Each track wheel of an 82 t carriage turns on two sealed roller bearings, one pressed into either end of its hub. I need the part that keeps a bearing's outer ring in the hub.

The bearing is 170 x 260 x 67 mm and ends flush with the hub's face. That face is flat out to 380 mm and has four M16 threads on a 320 mm circle. A standing spacer, 200 mm in outside diameter, passes through the middle on the axle and must not be touched. The frame's plate stands 70 mm from the hub's face.

If the carriage runs askew, a tenth of the wheel load, 42 kN, may push sideways on the ring. Scale and water reach the wheel. We use 48 a year.

The bearings are sealed, so the cover needn't keep dirt out; it only has to hold the outer ring. A flat ring of 16 mm S355 does this without any turning. It is cut from plate, drilled and painted.

Its 236 mm opening leaves 18 mm all round the standing spacer and still overlaps the 260 mm bearing by 12 mm a side. The middle of that overlap lies 36 mm inside the screw circle. At 42 kN this lever bends the plate, taken as 80 mm wide at each screw, to about 110 MPa, a third of S355's yield. The outside, 370 mm, stays on the hub's flat face.

Four 17.5 mm holes on the 320 mm circle match the hub. At 42 kN the ring pushes with 10.5 kN for each M16 screw. The cover pries on its outer edge, 25 mm beyond the screws, which raises this to at most 10.5 x 61 / 25 = 26 kN, a fifth of the 130 kN proof load of class 10.9. Cover and 10 mm screw heads stand 26 mm out, well inside the 70 mm to the frame.

The model, in CadQuery:

```python
"""Hub cover."""

import cadquery as cq

CLEAR = {6: 6.6, 10: 11, 12: 13.5, 16: 17.5, 20: 22, 30: 33, 36: 39, 42: 45}
HUB_COVER = (370, 236, 16)
HUB_PCD = 320

outside, bore, length = HUB_COVER

result = (
    cq.Workplane("XY")
    .circle(outside / 2)
    .circle(bore / 2)
    .extrude(length)
    .faces(">Z")
    .workplane(origin=(0, 0, length))
    .polarArray(HUB_PCD / 2, 0, 360, 4)
    .hole(CLEAR[16])
)
```
